- Joins a robot's forearm tube to its wrist housing.
- Datum z = 0: the housing's port face, 75 mm across, with a 56 mm bore 6 mm deep. The tube lies towards +z.
- Tube: aluminium, 76.2 mm outside, bored to 72.4 mm for 21 mm, starting at z = 9. A 4 mm pin at 0°, z = 19, sets its angle.
- Eight M3 hexagon screws with 6 mm washers, on a 65 mm circle at 18, 54, 126, 162, 198, 234, 306 and 342°. They are already in the port when the arm is offered up, and a 4 mm thick open spanner tightens them from outside.
- A 2 mm dog point enters radially at 270°, z = -2.8.
- A rubber ring, 73 mm inside, covers the screws from z = 1.85 to 7.65.
- Wires pass through the middle.
- Moment: 28 N m peak, 38 N m in a brake stop.
- 150 a year.

Everything but the holes is round, so the piece is turned from thick 6061-T6 tube.

A 55.96 mm spigot centres it in the port. Because the screws are fitted first, the 2.65 mm plate has keyholes: 6.8 mm round ends pass the washers, and a 14° twist brings the shanks into 3.4 mm slots. A hole in the spigot takes the dog point, which then locks the twist.

Behind the plate a groove 5 mm wide, down to 57 mm diameter, admits the spanner. A 73 mm step at its edge seats the rubber ring.

The tube is bonded over a 72.3 mm sleeve, 20 mm long. If all 38 N m twisted that joint, the glue would see 38,000 / 36.15 / 4540 mm² = 0.23 MPa. The pin's hole sets the angle while it cures.

A 50 mm bore leaves room for the wires.

The part in CadQuery (millimetres):

```python
"""Forearm end."""

import math
import cadquery as cq

PORT_DIA = 75
SPIGOT = 56
ALIGN = 270
PORT_PCD = 65
PORT_SCREWS = (18, 54, 126, 162, 198, 234, 306, 342)
CLEAR = 3.4
KEYHOLE = 6.8
TWIST = 14
PLATE = 2.65
BRIGHT = 1.85
STEP = 73
COLLAR = 57
SPIGOT_LEN = 5
SPANNER_SLIT = 5  # width of the groove behind the keyhole plate, for a spanner 4 thick
ALIGN_DROP = 2.8
DOG_D = 2
TUBE_LAP = 20
BOND = 0.1
TUBE_PIN = 4
TUBE_PIN_LEN = 8
FORE_TUBE = 76.2
FORE_BORE = 72.4
FORE_RING = 9


def polar(radius, *angles):
    return [(radius * math.cos(math.radians(a)), radius * math.sin(math.radians(a))) for a in angles]


def keyholes():
    """Each screw's head enters at the round end, and a twist takes its shank to the other."""
    r = PORT_PCD / 2
    inner = polar(r - CLEAR / 2, 0, TWIST / 2, TWIST)
    outer = polar(r + CLEAR / 2, 0, TWIST / 2, TWIST)
    slot = (
        cq.Workplane("XY")
        .moveTo(*outer[2])
        .threePointArc(outer[1], outer[0])
        .threePointArc((r, -CLEAR / 2), inner[0])
        .threePointArc(inner[1], inner[2])
        .close()
        .extrude(PLATE)
    )
    keyhole = slot.union(cq.Workplane("XY").pushPoints(polar(r, TWIST)).circle(KEYHOLE / 2).extrude(PLATE))
    holes = cq.Workplane("XY")
    for a in PORT_SCREWS:
        holes = holes.add(keyhole.rotate((0, 0, 0), (0, 0, 1), a))
    return holes.combine()


FORE_LAP = FORE_BORE - BOND
FORE_GROOVE = (PLATE, PLATE + SPANNER_SLIT)  # the screws' heads lie in it, under the gasket


def forearm_end_profile():
    """(diameter, z) of the turned profile."""
    low, high = FORE_GROOVE
    return [
        (SPIGOT - 6, -SPIGOT_LEN), (SPIGOT - 0.04, -SPIGOT_LEN), (SPIGOT - 0.04, 0),
        (PORT_DIA, 0), (PORT_DIA, BRIGHT), (STEP, BRIGHT), (STEP, low),
        (COLLAR, low), (COLLAR, high), (FORE_TUBE - 0.4, high), (FORE_TUBE - 0.4, FORE_RING),
        (FORE_LAP, FORE_RING), (FORE_LAP, FORE_RING + TUBE_LAP), (FORE_LAP - 5, FORE_RING + TUBE_LAP),
        (FORE_LAP - 5, FORE_RING + 2), (SPIGOT - 6, FORE_RING + 2),
    ]


end = (
    cq.Workplane("XZ")
    .polyline([(d / 2, z) for d, z in forearm_end_profile()])
    .close()
    .revolve(360, (0, 0, 0), (0, 1, 0))
)
end = end.faces("<Z").edges(cq.selectors.RadiusNthSelector(-1)).chamfer(0.5)
end = end.faces(">Z").edges(cq.selectors.RadiusNthSelector(-1)).chamfer(0.8)
end = end.cut(keyholes())

# the alignment screw's seat, under the port's face at z = 0
align_seat = (
    cq.Workplane("YZ", origin=(SPIGOT / 2, 0, -ALIGN_DROP))
    .circle((DOG_D + 0.1) / 2)
    .extrude(-4)
    .rotate((0, 0, 0), (0, 0, 1), ALIGN)
)

# where a pin through the wall clocks a tube on its spigot while the bond cures
pin_seat = (
    cq.Workplane("YZ", origin=(FORE_BORE / 2, 0, FORE_RING + TUBE_LAP / 2))
    .circle((TUBE_PIN + 0.03) / 2)
    .extrude(-TUBE_PIN_LEN)
)

result = end.cut(align_seat).cut(pin_seat)
```
